- The moving plate of a spring-applied holding brake of 3.4 N m. Springs press it on a friction disc; a magnet pulls it off by 0.2 mm.
- Friction disc: lining from 45 to 54 across; it passes half the torque to this plate.
- Magnet: ring poles from 20 to 35 and from 53.6 to 68 across.
- Six springs of 4.8, 38.5 N each, push at radius 30.2, at 30, 110, 150, 230, 270 and 350 degrees.
- Six fixed posts of 5, at radius 30.2, from 10 degrees, every 60, pass the plate, guide it and take its torque.
- Two wires of 1.1 pass at 90 degrees, between radius 30 and 33.
- A 17.7 shaft turns in the middle; the housing's bore is 67.
- Yearly need: 5,000.

The plate is part of a magnetic circuit and a friction face at once, so it is soft DC01, blanked and then ground flat on both sides.

It is 4 mm thick for the flux. Where the flux leaves the inner pole, the plate offers π x 35 x 4 = 440 mm² against the pole's 648 mm². At 1.1 T in the pole, the plate carries 1.6 T, and that pole alone pulls about 310 N. The springs push with 231 N.

The posts run in open notches 5.2 wide, a shape that the blanking die gives for nothing. Each notch goes 0.4 deeper than its post, so only the flanks touch and the plate can't wedge. The notches stop at radius 27.3, just outside the lining, which keeps its full face. A seventh notch lets the wires by.

Outside 66 clears the housing by 0.5; the 20 bore clears the shaft by over 1.

The model, in CadQuery:

```python
"""Brake armature."""

import cadquery as cq

BRAKE_BORE = 20
BRAKE_CIRCLE_R = 30.2
ARMATURE_D = 66
ARMATURE_T = 4
NOTCH_W, NOTCH_R = 5.2, BRAKE_CIRCLE_R - 0.3  # only the flanks of a notch touch its spacer
CLOSING_ANGLES = (10, 130, 250)
MOUNTING_ANGLES = (70, 190, 310)
WIRE_WAY_ANGLE = 90


def notch(angle, radius, width):
    """Round-ended notch from the rim in to a centre at radius."""
    return (
        cq.Workplane("XY")
        .center(radius + 5, 0)
        .slot2D(10 + width, width)
        .extrude(ARMATURE_T)
        .rotate((0, 0, 0), (0, 0, 1), angle)
    )


part = cq.Workplane("XY").circle(ARMATURE_D / 2).circle(BRAKE_BORE / 2).extrude(ARMATURE_T)
for a in [*CLOSING_ANGLES, *MOUNTING_ANGLES, WIRE_WAY_ANGLE]:
    part = part.cut(notch(a, NOTCH_R, NOTCH_W))

result = part
```
